- Joins a robot's tubular forearm to its turning wrist and holds the wrist's main bearing.
- Measured back from the mount's front face.
- Forearm: aluminium tube, 120 mm outside, 5 mm wall. Its end stands at 15.5 mm.
- Bearing: thin section, 100 × 116 × 8 mm, starting at 7 mm. Its outer ring stands still and goes in over a finished shaft.
- Lip seal: 105 × 115 × 5 mm, flush with the front.
- The wrist's flange, 136 mm across, turns 1 mm ahead of the front face.
- Bending: about 60 N m from payload, gun and wrist at rest, 120 N m when the arm brakes. No roll torque passes here.
- The wrist comes off for service.
- Paint mist and solvent outside, grease inside. We need 300 a year.

Seal, bearing and forearm must share one axis, so I turn the mount from hollow 6061-T6 bar and bore all three seats in line. From the front they are 115 mm for the seal, a 111 mm lip, 116.03 mm for the bearing and 120.2 mm for the tube.

The lip stops the bearing's outer ring in front. The ring slides in and is bonded, so no press force crosses the balls. Its seat is 8.5 mm long and the tube ends at its edge, which leaves 0.5 mm, so the forearm can't squeeze the bearing.

The sleeve grips 36.5 mm of the tube. Eight countersunk M5 screws in two rows go into threads in the tube's own wall, and the wrist comes off with them. A moment of 120 N m across 120 mm is only 1 kN. At 128 mm the sleeve's wall is 3.9 mm, enough to sink the heads. The front rim grows to 134 mm round the seal and stays inside the wrist's flange.

Left open, the 0.1 mm gap all round between sleeve and tube lets solvent in behind the lip seal and grease out. The eight screws go in with thread locker, which seals only the threads in the tube, so solvent can also reach the gap under their heads. I therefore close both from outside with a silicone-free, solvent-resistant sealant. Each time the mount goes on and its screws are tight, a bead goes round the tube at the sleeve's rear edge and a dab over each head, on clean, dry surfaces. It must cure before the robot paints again. Sealant put on the tube's end beforehand would be scraped back over the threads as the sleeve slides on, and would spoil the locker. The outside bead stays clear of threads and bearing, can be inspected, and is cut away for service.

The part in build123d (millimetres):

```python
"""Wrist mount. z runs back along the forearm, and the mount's front face is at z = 55."""

import math
from collections import namedtuple
from build123d import *

EDGE = 0.5  # lead-in on turned edges and bored seats
BOND = 0.03  # the play of an outer ring that slides home over a finished shaft and is set in retaining compound
THREAD_PITCH = {3: 0.5, 4: 0.7, 5: 0.8, 6: 1, 8: 1.25, 10: 1.5, 12: 1.75, 16: 2, 20: 1.5, 36: 1.5}  # M20 and M36 are fine
CLEARANCE = {3: 3.4, 4: 4.5, 5: 5.5, 6: 6.6, 8: 9, 10: 11, 12: 13.5, 16: 17.5}
SHELL_D = 120
LARGE_RING = 100
RING_WIDTH = 8
SEAL_LAND, MOUNT_D, MOUNT_FRONT, MOUNT_REAR = 105, 134, 55, 107


def sin(angle):
    return math.sin(math.radians(angle))


def cos(angle):
    return math.cos(math.radians(angle))


def polar(radius, angle):
    return radius * cos(angle), radius * sin(angle)


Holes = namedtuple("Holes", "kind at out d depth through head rise", defaults=(True, 0, 0))


def countersunk(at, out, size, depth):
    return Holes("sink", at, out, CLEARANCE[size], depth, True, 2.24 * size + 0.1)


def radial(kind, diameter, z, angles, *sizes):
    return [kind([Vector(*polar(diameter / 2, a), z)], Vector(*polar(1, a), 0), *sizes) for a in angles]


def pilot(holes):
    """Diameter and full depth of the drill that goes first."""
    if holes.kind == "tap":
        pitch = THREAD_PITCH[holes.d]
        return round(holes.d - pitch + 0.01, 1), holes.depth + (0 if holes.through else 3 * pitch)
    if holes.kind == "ream":
        return round(holes.d - 0.2, 1), holes.depth + (0 if holes.through else 0.6)
    return holes.d, holes.depth


def hole_section(holes):
    r, (drill, deep) = holes.d / 2, pilot(holes)
    if holes.kind == "spot":
        return [(0, holes.rise), (r, holes.rise), (r, 0), (0, 0)]
    mouth = [(0, 1), (r, 1)]
    if holes.kind == "bore":
        return [(0, 0), (r + EDGE, 0), (r, -EDGE), (r, -holes.depth), (0, -holes.depth)]
    if holes.kind == "sink":
        mouth = [(0, 1), (holes.head / 2 + 1, 1), (r, r - holes.head / 2)]
    elif holes.head:
        mouth = [(0, holes.rise), (holes.head / 2, holes.rise), (holes.head / 2, 0), (r, 0)]
    if holes.through:
        return [*mouth, (r, -holes.depth), (0, -holes.depth)]
    step = [(drill / 2, -holes.depth), (drill / 2, -deep)] if deep > holes.depth else []
    return [*mouth, (r, -holes.depth), *step, (0, -deep - 0.3 * drill)]


def seats(holes, *frames):
    """The place of a screw or pin in each hole of one or more entries, in each frame."""
    entries = holes if isinstance(holes, list) else [holes]
    return [frame * Location(Plane(p, z_dir=entry.out)) for frame in frames or [Location()] for entry in entries for p in entry.at]


def cut(*features):
    for holes in features:
        tool = Solid.revolve(Face(Wire.make_polygon([(r, 0, z) for r, z in hole_section(holes)])), 360, Axis.Z)
        add([tool.moved(place) for place in seats(holes)], mode=Mode.SUBTRACT)


def stepped(z, *steps):
    """A turned side from z on: each step is a diameter and the z at which it ends."""
    points = []
    for d, end in steps:
        points += [(d / 2, z), (d / 2, end)]
        z = end
    return points


def section(outside, inside=(), edge=EDGE):
    """The closed half section of a turned piece, with its square outer corners broken."""
    points = [*outside, *(inside[::-1] if inside else [(0, outside[-1][1]), (0, outside[0][1])])]
    points = [Vector(*p) for k, p in enumerate(points) if math.dist(p, points[k - 1]) > 1e-6]
    broken = []
    for before, p, after in zip(points[-1:] + points, points, points[1:] + points[:1]):
        a, b = p - before, after - p
        square = p.X > (6 if a.Y < 0 or b.Y < 0 else 0) and a.normalized().cross(b.normalized()).Z > 0.999
        size = min(edge, 0.4 * a.length, 0.4 * b.length)
        broken += [p - a.normalized() * size, p + b.normalized() * size] if square else [p]
    return [(p.X, p.Y) for p in broken]


def revolved(points):
    with BuildPart() as part:
        with BuildSketch(Plane.XZ):
            Polygon(*points, align=None)
        revolve(axis=Axis.Z)
    return part.part


def turned(points, *features):
    with BuildPart() as part:
        add(revolved(points))
        cut(*features)
    return part.part


RELIEF = 0.5  # the bearing's bonded outer ring stands this far clear of the forearm tube's end
MOUNT_SLEEVE = SHELL_D + 8
MOUNT = section([*stepped(MOUNT_FRONT, (MOUNT_D, MOUNT_FRONT + 6)), *stepped(MOUNT_FRONT + 19, (MOUNT_SLEEVE, MOUNT_REAR))],
                stepped(MOUNT_FRONT, (SEAL_LAND + 10, MOUNT_FRONT + 5), (LARGE_RING + 11, MOUNT_FRONT + 7), (LARGE_RING + 2 * RING_WIDTH + BOND, MOUNT_FRONT + 7 + RING_WIDTH + RELIEF), (SHELL_D + 0.2, MOUNT_REAR)))
MOUNT_ROWS, MOUNT_CLOCK = (82, 97), (90, 180, 270, 0)  # once the screws are tight, sealant covers their heads and closes the sleeve's rear edge
MOUNT_SCREWS = [h for u in MOUNT_ROWS for h in radial(countersunk, MOUNT_SLEEVE, u, MOUNT_CLOCK, 5, 5)]

result = turned(MOUNT, *MOUNT_SCREWS)
```
